- Job: one side of the two-part cover over a drone's arm. It keeps rain off the wiring and holds a motor controller.
- Datum: the hull's mouth, on the axis of the arm's 50 mm round tube. Outward is positive.
- Hull: its mouth, about 96 wide and 89 high inside (from 28 below the axis to 61 above it), closes round the cover's first 12 mm, with a foam strip 2.4 thick between.
- Outer end: a flange 70 across, at 298.
- Controller: 128 x 57 x 27, 0.45 kg, centred at 80 and 12 above the axis, its back 33 from the arm's mid-plane. Four 2.9 tapping screws at 120 x 49. The cooling pins on its outer 6 mm need free air, and its wires leave from the back.
- Supply cables enter from the hull above the tube, through an area 54 wide and 24 high, centred 41 above the axis.
- A set screw in the tube's underside, at 230, must stay reachable.
- Load: 60 N from the controller in a hard landing.
- 400 a year.

The cover carries little but has a complex shape, and 400 a year pay for a mould. I choose PC-ABS with a 2.7 wall and at least 0.8° of draft, pulled sideways from the arm.

The tube seats, the cable mouth and the hole for the set screw all lie across the joint with the other half. Each half then has only a notch there, and the mould needs no slides. The screw's hole also drains the arm.

The controller sits in a framed pocket. The frame rises 13.5 above the pocket's floor, half the controller's depth, so its pins stand in the open air. A window of 108 x 49 in the floor passes the wires and leaves a ledge all round. Four bosses take the tapping screws. Rain can creep through the 0.3 gap round the controller, and over a bare ledge it would reach the wires. So the ledge, 4 wide at its narrowest, gets an unbroken 2 mm bead of neutral-cure silicone round the window, inside the screws, before the controller is screwed down. The screws' holes run through their bosses into the arm, so each gets a dab too. The silicone is of the alkoxy kind, as some others can crack polycarbonate. No blade reaches the bead behind the controller, so the controller's back first gets a film of PTFE release agent, left to dry, which lets it come off once its screws are out. Whoever changes a controller peels the old bead off the ledge and lays a new one.

At the root a collar 12 long follows the hull's mouth at an even gap of 1.6, which squeezes the 2.4 foam by a third. The shell rests on the tube at both ends, in seats with 0.2 for glue. The inner seat leaves the collar's wall only 1.5 thick under the tube, where the glue backs it.

CAD program (CadQuery, mm):

```python
"""Right arm shell. x runs outward along the tube's axis from the drone's centre, so that the hull's mouth is at x = 432; y is up, and z points from the arm's mid-plane to the controller."""

import math
import cadquery as cq

WALL = 2.7
DRAFT_ANGLE = 0.8
FORM_ANGLE = 2
DRAFT, FORM_DRAFT = (math.tan(math.radians(angle)) for angle in (DRAFT_ANGLE, FORM_ANGLE))
ARM = [(432, -50, 50, -31, 63, 2.5), (520, -44, 44, -30, 55, 2.5), (620, -39, 39, -30, 46, 2.3), (730, -33, 33, -30, 35, 2)]
LAP = 12
LAP_GAP = 1.6
ROOT_MOUTH = [(418, -51, 51, -31, 64, 2.6), (438, -49, 49, -31, 63, 2.6)]  # the skin over an arm shell's collar
SPAR_D = 50
GLUE = 0.2
RING_T = 10
RING_S = ARM[-1][0]
RECEPTACLE_SCREW_AT = -78
ESC = (128, 57, 27)
ESC_S = 512
ESC_Z = 12
ESC_Y = 33
ESC_HOLES = (120, 49)
ESC_FRAME = 3.7
FEED_SLOT = (54, 24, 41)
SIDES = (1, -1)


def polar(r, angle):
    return r * math.cos(math.radians(angle)), r * math.sin(math.radians(angle))


def arch(x, a, b, apex, high, n, draft):
    """Half an outline across X at x, from b over the apex to a, with draft. n: 2 is an ellipse, 6 nearly square."""
    fine = []
    for k in range(401):
        c, s = polar(1, k * 180 / 400)
        reach, z = (b if c > 0 else a) - apex, high * round(s, 12) ** (2 / n)
        fine.append((x, apex + (reach - math.copysign(draft * z, reach)) * abs(c) ** (2 / n), z))
    run = [0]
    for u, v in zip(fine, fine[1:]):
        run.append(run[-1] + math.dist(u, v))
    points = []
    for k in range(1, 14):
        s = run[-1] * k / 14
        i = max(j for j, r in enumerate(run) if r <= s)
        points.append([u + (v - u) * (s - run[i]) / (run[i + 1] - run[i]) for u, v in zip(fine[i], fine[i + 1])])
    ways = [cq.Vector(0, -draft, math.copysign(1, way * high)) * (run[-1] / 14) for way in SIDES]
    return cq.Edge.makeSpline([cq.Vector(*at) for at in (fine[0], *points, fine[-1])], ways, parameters=list(range(15)), scale=False)


def even(rows, count):
    """Rows at even steps, on curves that pass through the given ones and never overshoot them."""
    steps = [math.hypot(b[0] - a[0], max(abs(v - u) for u, v in zip(a[1:], b[1:]))) for a, b in zip(rows, rows[1:])]
    rates = [[(v - u) / h for u, v in zip(a, b)] for a, b, h in zip(rows, rows[1:], steps)]
    slopes = [rates[0], *([2 * p * q / (p + q) if p * q > 0 else 0 for p, q in zip(a, b)] for a, b in zip(rates, rates[1:])), rates[-1]]
    out = []
    for i in range(count):
        s, k = i * sum(steps) / (count - 1), 0
        while k < len(steps) - 1 and s > steps[k]:
            s, k = s - steps[k], k + 1
        t, h = s / steps[k], steps[k]
        out.append([(1 + 2 * t) * (1 - t) ** 2 * a + t * (1 - t) ** 2 * h * p + t * t * (3 - 2 * t) * b + t * t * (t - 1) * h * q
                    for a, b, p, q in zip(rows[k], rows[k + 1], slopes[k], slopes[k + 1])])
    return out


def half(rows, count):
    """The flank of a smooth body along X, lying on z = 0 as it does in its mould."""
    wires = []
    for x, _, b, bottom, top, n in even(rows, count):
        edge = arch(x, bottom, top, 0, b, n, DRAFT)
        wires.append(cq.Wire.assembleEdges([edge, cq.Edge.makeLine(edge.endPoint(), edge.startPoint())]))
    return cq.Workplane(obj=cq.Solid.makeLoft(wires))


def inset(rows, wall):
    """The rows of the room inside a body."""
    out = []
    for k, row in enumerate(rows):
        a, b = rows[max(k - 1, 0)], rows[min(k + 1, len(rows) - 1)]
        sides = [row[i] + wall * math.hypot(1, (b[i] - a[i]) / (b[0] - a[0])) * (1 if i % 2 else -1) for i in range(1, 5)]
        out.append((row[0], *sides, row[5]))
    return out


def drafted_end(body, x, way=1):
    """Ends a half at x, on a face that looks this way along X."""
    plane = cq.Plane(origin=(x, 0, 0), xDir=(0, 1, 0), normal=(way, 0, DRAFT))
    return body.cut(cq.Workplane(plane).rect(1000, 1000).extrude(500))


def drafted(sketch, low, high, way=1):
    """A prism on a sketch about the speed controller's centre that narrows toward high, or with way = -1 widens."""
    return cq.Workplane("XY", origin=(ESC_S, ESC_Z, low)).placeSketch(sketch).extrude(high - low, taper=way * DRAFT_ANGLE)


def rounded(length, height, r):
    return cq.Sketch().rect(length, height).vertices().fillet(r)


def moulded(outside, room):
    """What lies between the cavity's shape and the core's."""
    return outside.cut(room)


def under(rows, count, depth):
    """Even rows of what lies so far under a skin, measured square to it."""
    rows, out = even(rows, count), []
    for k, row in enumerate(rows):
        a, b = rows[max(k - 1, 0)], rows[min(k + 1, count - 1)]
        slopes = [(-1) ** i * (b[i] - a[i]) / (b[0] - a[0]) for i in range(1, 5)]
        shift = depth * math.sin(math.atan(sum(slopes) / 4))
        sides = [row[i] - (-1) ** i * (depth * math.hypot(1, slope) - slope * shift) for i, slope in enumerate(slopes, 1)]
        out.append((row[0] + shift, *sides, row[5] * (1 + (row[5] - 2) * depth / (row[2] - row[1]))))
    return out


def lofted(rows):
    """Top and belly of a symmetric body along X, in one."""
    wires = [cq.Wire.assembleEdges([arch(x, a, b, 0, z, n, FORM_DRAFT) for z in (top, bottom)]) for x, a, b, bottom, top, n in rows]
    return cq.Workplane(obj=cq.Solid.makeLoft(wires))


def spar_seat(x):
    return cq.Workplane("YZ", origin=(x - 8, 0, 0)).circle(SPAR_D / 2 + GLUE).extrude(16)


def collar(grow, start, end):
    """Half of an arm shell's collar, y up, or what lies so far outside it. It follows the root, so that the gap is even."""
    whole = lofted(under(ROOT_MOUTH, 2, WALL + LAP_GAP - grow)).rotate((0, 0, 0), (1, 0, 0), -90)
    return whole.intersect(cq.Workplane("XY", origin=(start, 0, 0)).box(end - start, 200, 100, centered=(False, True, False)))


def arm_shell():
    """Half of the sleeve over a spar, y up, with a framed pocket for a speed controller and a collar that both halves of the hull close on."""
    (length, height, _), start = ESC, ARM[0][0]
    floor = ESC_Y - WALL
    frame = drafted(rounded(length + 2 * ESC_FRAME, height + 2 * ESC_FRAME, 6), 16, ESC_Y + 13.5)
    outside = (
        drafted_end(drafted_end(half(ARM, 8), start + 0.1, -1), RING_S - 0.1)
        .union(drafted_end(collar(0, start - LAP - 1, start + 2), start - LAP, -1))
        .union(frame.faces(">Z").edges().fillet(1.5))
        .cut(drafted(rounded(length + 0.6, height + 0.6, 3), ESC_Y, 60, -1))
    )
    room = (
        drafted_end(drafted_end(half(inset(ARM, WALL), 8), start + WALL, -1), RING_S - WALL)
        .union(drafted_end(collar(-WALL, start - LAP, start + 2 * WALL), start - LAP + WALL, -1))
        .cut(drafted(rounded(length + 2 * WALL, height + 2 * WALL, 5), floor, 60, -1))
        .union(drafted(rounded(length + 2 * (ESC_FRAME - WALL), height + 2 * (ESC_FRAME - WALL), 3.5), 16, floor))
        .union(drafted(rounded(ESC_HOLES[0] - 12, height - 8, 5), floor - 1, ESC_Y + 1))  # for the wires; the ledge round it takes a bead of silicone
        .cut(drafted(cq.Sketch().rarray(*ESC_HOLES, 2, 2).circle(3), ESC_Y - 7.5, ESC_Y, -1))
        .union(cq.Workplane("XY", origin=(ESC_S, ESC_Z, ESC_Y + 1)).rarray(*ESC_HOLES, 2, 2).circle(1.15).extrude(-10))
        .union(spar_seat(start - 5))
        .union(spar_seat(RING_S))
        .union(cq.Workplane("XZ", origin=(JOINT_S + RECEPTACLE_SCREW_AT, -20, 0)).circle(2.5).extrude(15))  # for the key of the tube's set screw; it drains the arm
        .union(cq.Workplane("YZ", origin=(start - LAP - 1, FEED_SLOT[2], 0)).ellipse(FEED_SLOT[1] / 2, FEED_SLOT[0] / 2).extrude(8))  # for the cables
    )
    return outside, room


JOINT_S = RING_S + RING_T

result = moulded(*arm_shell())
```
